This is the body of a robot hand for 300 mm wafers. Datum: wafer pocket's centre, top face, x away from the robot, in mm.

- Wrist above: M2.5 screws at (−271.5,±37.5), (−271.5,±57.5), (−228,±67); clearance also at (−228,±32.5). Its 80 mm hub stands at (−320,0).
- Backing plate below the root, 3 thick: M2.5 × 5 screws at (−244,±85).
- Six wafer pads on top: M2 screws, 2 deep, at (−156.5,±30), (−141,±85), (111.5,±106.5), (120.5,±97).
- Pad pins, 1.98 diameter, gripped over 1.3, with 3 × 0.6 heads below: (−151.5,±22.5), (−161.5,±22.5), (−136,±80.5), (−136,±90), (118,±106.5), (120.5,±102).
- More M2.5 clearance holes: for brackets at (−252,±79.5), (−252,±91.5), and just outside the wafer's rim at (−150,±38.5), (−114.5,±103).

The front pads are 21 wide and lip over the blade's end at x = 123.5. Clear a 130 chuck at the centre; stay within 230 width. Tips may sag 1.27 under their own weight and a 1.26 N wafer gripped with 8.9 N. A 50 N knock mustn't bend them. Static drains to the wrist. We need 200 a year.

The chuck and the two front pads make this a fork: a 75 mm root radius, and tines that narrow to the pads' 21 mm. Overall width is 219 mm.

Sag sets the thickness. I take 7075-T6 at 2.8 mm; at 2 mm the wafer's share of the sag would grow up to 2.7 times. Toward the ends there is little bending, so the underside rises from x = 0 to leave 2 mm there. That still gives the M2 screws their full 2 mm of thread, and hides a pin's 1.3 mm grip and 0.6 mm head.

A 50 N knock at a tine's end gives about 150 MPa in bending near the fork's root, far below yield.

It is milled from plate. All pin counterbores open downward, with the taper, so one set-up cuts them. Two windows save weight, and a 43 mm radius scallop clears the hub. Hard anodising protects the surface; threads, pin holes, front pad seats and rings round the wrist holes stay bare, the last two to carry static.

The part in CadQuery (millimetres):

```python
"""Blade."""

from math import cos, radians, sin, sqrt, tan
import cadquery as cq

BLADE_T = 2.8
TINE_T, TAPER_X = 2, 0  # from TAPER_X on, the underside of the tines rises to their ends
HALF_WIDTH, TINE_W, TINE_END, TINE_R = 109.5, 21, 123.5, 1  # passes FOUP shelves whose tips are 250 apart
FORK_R, FORK_FLARE, KNEE_R = 75, 7, 50
ROOT_HALF, SHOULDER_X, WAIST_X, SLANT = 95, -256, -160.5, 30
HORN_R, SHOULDER_R, WAIST_R = 3, 4, 15
WRIST_X, WRIST_R = -320, 43  # scallop round the hub of the robot's wrist
NOTCH_X, NOTCH_Y, NOTCH_R = -263, 64.5, 6
WINDOW_AT, WINDOW_END_R, WINDOW_REACH, WINDOW_ANGLE, WINDOW_R = (-236, 50), 8.5, 104.5, 11, 5
MOUNT_HOLES = [(-271.5, 37.5), (-271.5, 57.5), (-228, 67)]  # the wrist's M2.5 pattern
SPARE_HOLES = [(-228, 32.5)]
PLATE_SCREWS = [(-244, 85)]
BRACKET_HOLES = [(-252, 79.5), (-252, 91.5)]
RIM_HOLES = [(-150, 38.5), (-114.5, 103)]
M2 = {"d": 2, "pitch": 0.4, "clear": 2.2, "head": 3.8, "sink": 4.4}
M2_5 = {"d": 2.5, "pitch": 0.45, "clear": 2.9, "head": 4.7, "sink": 5.5}
PUSH_HOLE_D = 2  # plain, under each rear pad, to push it off its pins
PIN_D = 2
PIN_GRIP = 1.3
PIN_BORE_D = 3.2
INNER_AT = (-156.5, 22.5)
INNER_SCREW, INNER_PUSH, INNER_PINS = (0, 7.5), (0, -7.5), [(5, 0), (-5, 0)]
OUTER_AT = (-136, 85)
OUTER_SCREW, OUTER_PUSH = (-5, 0), (5, 0)
OUTER_PINS = [(0, -4.5), (0, 5)]  # uneven, so that a pad on the wrong side doesn't take its screw
TIP_AT = (TINE_END, HALF_WIDTH - TINE_W / 2)
TIP_SCREWS, TIP_PINS = [(-12, 7.5), (-3, -2)], [(-5.5, 7.5), (-3, 3)]


def rise(run, angle):
    return run * tan(radians(angle))


def both(points):
    """Points of the left side, then their mirror images."""
    return [(x, side * y) for side in (1, -1) for x, y in points]


def on_blade(origin, points):
    return [(origin[0] + x, origin[1] + y) for x, y in points]


PAD_SCREWS = on_blade(INNER_AT, [INNER_SCREW]) + on_blade(OUTER_AT, [OUTER_SCREW]) + on_blade(TIP_AT, TIP_SCREWS)
PUSH_HOLES = on_blade(INNER_AT, [INNER_PUSH]) + on_blade(OUTER_AT, [OUTER_PUSH])
PINS = on_blade(INNER_AT, INNER_PINS) + on_blade(OUTER_AT, OUTER_PINS) + on_blade(TIP_AT, TIP_PINS)


def round_corners(body, points, radius):
    """Fillet the upright edges at these points and at their mirror images."""
    upright = body.edges("|Z")
    edges = [upright.edges(cq.selectors.NearestToPointSelector((x, y, -BLADE_T / 2))).val() for x, y in both(points)]
    return body.newObject(edges).fillet(radius)


def window_shape():
    """The left window: a sector with a round end toward the wrist."""
    side = sqrt(WINDOW_REACH**2 - WINDOW_END_R**2)
    angle = radians(WINDOW_ANGLE)
    start = (-WINDOW_END_R * sin(angle), WINDOW_END_R * cos(angle))
    window = (
        cq.Workplane("XY")
        .moveTo(0, -WINDOW_END_R)
        .lineTo(side, -WINDOW_END_R)
        .threePointArc(
            (WINDOW_REACH * cos(angle / 2), WINDOW_REACH * sin(angle / 2)),
            (start[0] + side * cos(angle), start[1] + side * sin(angle)),
        )
        .lineTo(*start)
        .threePointArc((-WINDOW_END_R, 0), (0, -WINDOW_END_R))
        .close()
        .extrude(-BLADE_T)
        .edges("|Z")
        .filter(lambda e: e.Center().x > side / 2)
        .fillet(WINDOW_R)
    )
    return window.translate((*WINDOW_AT, 0))


def blade_shape():
    # the slanted, scalloped root
    apex_x = SHOULDER_X - rise(ROOT_HALF, SLANT)
    slant, gap = radians(SLANT), apex_x - WRIST_X
    reach = sqrt(WRIST_R**2 - (gap * cos(slant)) ** 2) - gap * sin(slant)
    horn = (apex_x + reach * sin(slant), reach * cos(slant))

    # the waist and the fork
    flare_x = WAIST_X + (HALF_WIDTH - ROOT_HALF) / tan(slant)
    tine_y = HALF_WIDTH - TINE_W
    x, y = -FORK_R * sin(radians(FORK_FLARE)), FORK_R * cos(radians(FORK_FLARE))
    knee_x = x + (tine_y - y) / tan(radians(FORK_FLARE))

    left = [
        horn,
        (apex_x + rise(NOTCH_Y, SLANT), NOTCH_Y),
        (NOTCH_X, NOTCH_Y),
        (NOTCH_X, (NOTCH_X - apex_x) / tan(slant)),
        (SHOULDER_X, ROOT_HALF),
        (WAIST_X, ROOT_HALF),
        (flare_x, HALF_WIDTH),
        (TINE_END, HALF_WIDTH),
        (TINE_END, tine_y),
        (knee_x, tine_y),
        (x, y),
    ]
    right = [(px, -py) for px, py in reversed(left)]
    body = (
        cq.Workplane("XY")
        .moveTo(*left[0])
        .polyline(left[1:], includeCurrent=True)
        .threePointArc((-FORK_R, 0), right[0])
        .polyline(right[1:], includeCurrent=True)
        .threePointArc((WRIST_X + WRIST_R, 0), horn)
        .close()
        .extrude(-BLADE_T)
    )
    body = round_corners(body, [horn], HORN_R)
    body = round_corners(body, [(SHOULDER_X, ROOT_HALF)], SHOULDER_R)
    body = round_corners(body, [(NOTCH_X, NOTCH_Y)], NOTCH_R)
    body = round_corners(body, [(WAIST_X, ROOT_HALF), (flare_x, HALF_WIDTH)], WAIST_R)
    body = round_corners(body, [(knee_x, tine_y)], KNEE_R)
    body = round_corners(body, [(TINE_END, HALF_WIDTH), (TINE_END, tine_y)], TINE_R)

    window = window_shape()
    return body.cut(window).cut(window.mirror("XZ"))


taper = (
    cq.Workplane("XZ")
    .polyline([(TAPER_X, -BLADE_T), (TINE_END, -BLADE_T), (TINE_END, -TINE_T)])
    .close()
    .extrude(HALF_WIDTH, both=True)
)

blade = (
    blade_shape()
    .cut(taper)
    .pushPoints(both(MOUNT_HOLES + SPARE_HOLES + BRACKET_HOLES + RIM_HOLES))
    .hole(M2_5["clear"])
    .pushPoints(both(PLATE_SCREWS))
    .hole(M2_5["d"])
    .pushPoints(both(PAD_SCREWS))
    .hole(M2["d"])
    .pushPoints(both(PUSH_HOLES))
    .hole(PUSH_HOLE_D)
    .faces("<Z")
    .workplane(origin=(0, 0, -BLADE_T))
    .pushPoints(both(PINS))
    .cboreHole(PIN_D, PIN_BORE_D, BLADE_T - PIN_GRIP)
)

result = blade
```
